Design the link between shoulder and elbow of a desktop robot, 1,000 a year, for dry rooms. From the shoulder axis, with z up the link, x forward and y left, a drive hub enters from the left with an 11 mm sleeve through to y −7 and a 22 mm collar at y 7, held by M2 screws on an 8.3 mm radius at 135, 195, 255 and 315° from x and a 2 mm pin at 225°; at z 142 an 8.6 mm wide knuckle swings on two flanged 4 x 8 x 3 bearings, whose inner rings start at y ±4.3. The link carries 1.05 N m of bending, 100 N of thrust along z and 0.2 N m of twist, takes a 3 mm cable and a 4 mm hose up its middle, with a clamp on M2.5 screws at z 123.5 and 133, and must stay within y ±8.

The cable, the hose and the elbow knuckle all want the middle of the link, so it is a channel, open at the back. It is milled from 6061-T6, tumbled and anodised.

Two 2.5 mm cheeks stand 9 mm apart inside and 14 mm outside, which leaves 1 mm to the limit on each side. The web joins them in front, about 5.5 mm thick at the shoulder and 2 mm at the elbow, where the bending has died away. It stops at z 137 so that the knuckle can swing.

An open channel is weak in twist. With 0.2 N m over its length it turns by about 200 x 142 / (26,000 x 410) = 0.0027 rad, which is accepted for the sake of access to the cables.

Both shoulder bores, and both elbow bores, are cut in one pass each, so they line up. Holes in the right cheek let a driver reach the hub's screws, which sit inside the channel.

The part in build123d (millimetres):

```python
"""Lower arm."""

from math import acos, atan2, cos, hypot, pi, radians, sin, tan
from build123d import *

ARM_L = 142
EDGE, LEAD_IN = 0.4, 0.3
PITCH = {1.6: 0.35, 2: 0.4, 2.5: 0.45, 3: 0.5, 4: 0.7}
CLEAR = {1.6: 1.8, 2: 2.2, 2.5: 2.7, 3: 3.4, 4: 4.5}
SUNK_HEAD = {1.6: 3.2, 2: 4.5, 2.5: 5.6, 3: 6.72}
CAP_HEAD = {2: 3.8, 2.5: 4.5, 3: 5.5}
DOWEL_D = 2
N7 = 0.01
LEFT = (0, 1, 0)
RIGHT = (0, -1, 0)
FORE = (1, 0, 0)
AFT = (-1, 0, 0)
PIVOT_OD = 8
ARM_HALF, CHEEK_T, ARM_ROOT, ARM_HEAD, ARM_BACK, ARM_WEB = 7, 2.5, 11.5, 8, 15, 6
ARM_NECK, WEB_ENDS = (119.5, 129), (1, 137)
SLEEVE_D = 11
ARM_SCREWS, ARM_DOWEL = [[(8.3 * cos(radians(a)), 8.3 * sin(radians(a))) for a in angles] for angles in (range(135, 316, 60), [225])]
CLEAT_SCREWS = (123.5, 133)


def outline(corners):
    """A sketch through corners (x, y) or (x, y, fillet radius), anticlockwise."""
    with BuildSketch() as sketch:
        Polygon(*[c[:2] for c in corners], align=None)
        for x, y, radius in (c for c in corners if len(c) == 3):
            fillet(sketch.vertices().sort_by_distance((x, y, 0))[0], radius)
    return sketch.sketch


def strung(circles):
    """A sketch whose edge runs anticlockwise from circle (x, y, r) to circle on tangents; r < 0 is hollow, r = 0 a corner."""
    pairs = list(zip(circles, circles[1:] + circles[:1]))
    normals = [atan2(b[1] - a[1], b[0] - a[0]) - acos((a[2] - b[2]) / hypot(b[0] - a[0], b[1] - a[1])) for a, b in pairs]
    on = lambda c, angle: (c[0] + c[2] * cos(angle), c[1] + c[2] * sin(angle))
    with BuildSketch() as sketch:
        with BuildLine():
            for (a, b), before, after in zip(pairs, normals[-1:] + normals, normals):
                sweep = (after - before) % (2 * pi) - (2 * pi if a[2] < 0 else 0)
                if a[2]:
                    ThreePointArc(on(a, before), on(a, before + sweep / 2), on(a, after))
                Line(on(a, after), on(b, after))
        make_face()
    return sketch.sketch


def oblong(x0, x1, y0, y1, radius=0):
    return outline([(x, y, radius) if radius else (x, y) for x, y in ((x0, y0), (x1, y0), (x1, y1), (x0, y1))])


def across(sketch, y0, y1, mode=Mode.ADD):
    """Extrudes a side view (x, z) from y0 to y1."""
    extrude(Plane.XZ.offset(-y0) * sketch, y1 - y0, dir=LEFT, mode=mode)


def along(sketch, x0, x1, mode=Mode.ADD):
    """Extrudes a front view (y, z) from x0 to x1."""
    extrude(Plane.YZ.offset(x0) * sketch, x1 - x0, dir=FORE, mode=mode)


def break_rim(part, axis, *ends):
    """Chamfers the outer edge of the lowest (0) or highest (-1) faces."""
    for end in ends:
        chamfer([e for f in part.faces().filter_by(axis).group_by(axis)[end] for e in f.outer_wire().edges()], EDGE)


def at_y(spots, y):
    return [(x, y, z) for x, z in spots]


def hole(spots, way, d, depth, end="through", kind="drill", mouth=0, counterbore=None):
    """Holes from spots along way. end: through, point (the drill's) or flat. kind: drill, fit (H7) or tap (d is the thread, depth its length)."""
    mouth = mouth or (d + 2 * LEAD_IN if kind == "fit" else 0)
    section = [(0, 0), (mouth / 2, 0), (d / 2, (mouth - d) / 2)] if mouth else [(0, 0), (d / 2, 0)]
    if counterbore:
        section = [(0, 0), (counterbore[0] / 2, 0), (counterbore[0] / 2, counterbore[1]), (d / 2, counterbore[1])]
    section.append((d / 2, depth))
    if end == "point":
        core, run_out = {"drill": (d, 0), "fit": (d - 0.2, 0.6), "tap": (d - PITCH.get(d, 0), 2 * PITCH.get(d, 0))}[kind]
        section += [(core / 2, depth), (core / 2, depth + run_out)] if run_out else []
        section.append((0, depth + run_out + core / 2 / tan(radians(70))))
    else:
        section.append((0, depth))
    cutter = Solid.revolve(Face(Wire.make_polygon([(r, 0, z) for r, z in section])), 360, Axis.Z)
    add([Plane(spot, z_dir=way) * cutter for spot in spots], mode=Mode.SUBTRACT)


def reamed(spots, way, d, depth, end="through"):
    hole(spots, way, d, depth, end, "fit")


def arm_front(z):
    """How far the tapered web stands in front of the pivots."""
    return ARM_ROOT + (ARM_HEAD - ARM_ROOT) * z / ARM_L


inside = ARM_HALF - CHEEK_T
with BuildPart() as arm:
    across(strung([(0, 0, ARM_ROOT), (0, ARM_L, ARM_HEAD), (-ARM_HEAD - 5.2, ARM_NECK[1] + 1.5, -5.2), (3 - ARM_BACK, ARM_NECK[0] - 1, 3), (5 - ARM_BACK, 14, 5)]), -ARM_HALF, ARM_HALF)
    break_rim(arm, Axis.Y, 0, -1)
    across(oblong(-ARM_BACK - 1, ARM_WEB, -ARM_BACK, ARM_L + ARM_BACK), -inside, inside, Mode.SUBTRACT)
    along(oblong(-inside, inside, -ARM_BACK - 5, WEB_ENDS[0], 2.1), 0, ARM_BACK, Mode.SUBTRACT)
    along(oblong(-inside, inside, WEB_ENDS[1], ARM_L + ARM_BACK, 2.1), 0, ARM_BACK, Mode.SUBTRACT)
    reamed([(0, ARM_HALF, 0)], RIGHT, SLEEVE_D, 2 * ARM_HALF)
    reamed([(0, ARM_HALF, ARM_L)], RIGHT, PIVOT_OD - N7, 2 * ARM_HALF)
    hole(at_y(ARM_SCREWS, ARM_HALF), RIGHT, CLEAR[2], CHEEK_T)
    reamed(at_y(ARM_DOWEL, ARM_HALF), RIGHT, DOWEL_D, CHEEK_T)
    hole(at_y(ARM_SCREWS, -ARM_HALF), LEFT, CAP_HEAD[2] + 0.3, CHEEK_T)  # way in for the hub's screws
    for z in CLEAT_SCREWS:
        hole([(arm_front(z) + 0.1, 0, z)], AFT, CLEAR[2.5], arm_front(z) + 0.1 - ARM_WEB, mouth=SUNK_HEAD[2.5] + 0.4)

result = arm.part
```
